Two of these hold a toy-like soldier's body above its base, side by side with their axes 30 mm apart. Measure from the sole, on the leg's axis. The base has a blind hole there, 10 mm across and 15.5 mm deep, with a 1 mm countersink. The body has the same hole facing down, and its underside is 146 mm above the sole. A toe cap with a heel hollowed to 21.1 mm is glued against the front of the boot, and touches it up to about 10 mm high.

A flat handle hangs behind the upper 36 mm, its face 18 mm behind the axis but bevelled over its lowest 20 mm, to 22 mm at the tip, and a fingertip must get in between. The worst load is 5 N sideways at the top of the hat, 355 mm above the sole, shared by both legs. The leg should suggest a boot and a knee. Quantity: 40,000 a year, for dry rooms.

Spruce rod suits a slim turned piece, since its straight grain runs the full length. The leg is turned against a tail centre with both tenons in one go.

The tenons are 9.9 mm across and 15 mm long, one and a half diameters, with 1 mm chamfers. That leaves 0.1 mm for glue and 0.5 mm under the end. They are the weakest section: 5 × 355 / 2 = 890 N·mm on each leg, over a section modulus of 95 mm³, gives 9.3 MPa, far below what spruce bears along the grain.

The ankle is a plain 21 mm cylinder for its first 12 mm, so the hollow heel seats all the way up. Above it the boot widens to 23.5 mm, a 24 mm bead marks the knee, and the thigh grows from 23 to 24 mm at the hip. At 24 mm, the legs stand 6 mm apart and leave 6 mm in front of the handle's straight face. The bevel opens this to about 10 mm at the tip, which is still tight for a fingertip and is to be tested.

The model, in FreeCAD:

```python
"""Leg."""

import math

import FreeCAD as App
import Part
from FreeCAD import Vector

GLUE = 0.1
LEAD_IN = 1  # chamfer of a tenon and of its hole
LEG_L = 146
ANKLE_D, CALF_D, KNEE_D, BEAD_D, THIGH_D, HIP_D = 21, 23.5, 20, 24, 23, 24
ANKLE_Z, CALF_Z, BEAD_Z, BEAD_H, THIGH_Z = 12, 69, 77, 10, 93
TENON_D, TENON_L = 10, 15


def tangent_arc(before, start, end):
    # arc from start to end, tangent to the line that comes from before
    slope = math.atan2(start.z - before.z, start.x - before.x)
    chord = math.atan2(end.z - start.z, end.x - start.x)
    reach = start.distanceToPoint(end) / 2 / math.cos((chord - slope) / 2)
    direction = (slope + chord) / 2
    middle = start + Vector(reach * math.cos(direction), 0, reach * math.sin(direction))
    return Part.Arc(start, middle, end).toShape()


def leg_profile():
    tenon = (TENON_D - GLUE) / 2
    ankle = Vector(ANKLE_D / 2, 0, ANKLE_Z)
    calf = Vector(CALF_D / 2, 0, CALF_Z)
    under_bead = Vector(KNEE_D / 2, 0, BEAD_Z)
    bead = Vector(BEAD_D / 2, 0, BEAD_Z + BEAD_H / 2)
    over_bead = Vector(KNEE_D / 2, 0, BEAD_Z + BEAD_H)
    thigh = Vector(THIGH_D / 2, 0, THIGH_Z)
    hip = Vector(HIP_D / 2, 0, LEG_L)

    lower = Part.makePolygon([
        Vector(0, 0, -TENON_L),
        Vector(tenon - LEAD_IN, 0, -TENON_L),
        Vector(tenon, 0, -TENON_L + LEAD_IN),
        Vector(tenon, 0, 0),
        Vector(ANKLE_D / 2, 0, 0),
        ankle,
        calf,
    ])
    knee = [
        tangent_arc(ankle, calf, under_bead),
        Part.Arc(under_bead, bead, over_bead).toShape(),
        tangent_arc(hip, thigh, over_bead),
    ]
    upper = Part.makePolygon([
        thigh,
        hip,
        Vector(tenon, 0, LEG_L),
        Vector(tenon, 0, LEG_L + TENON_L - LEAD_IN),
        Vector(tenon - LEAD_IN, 0, LEG_L + TENON_L),
        Vector(0, 0, LEG_L + TENON_L),
        Vector(0, 0, -TENON_L),
    ])
    return Part.Face(Part.Wire(lower.Edges + knee + upper.Edges))


leg = leg_profile().revolve(Vector(0, 0, 0), Vector(0, 0, 1), 360)

result = leg
Part.show(result)
```
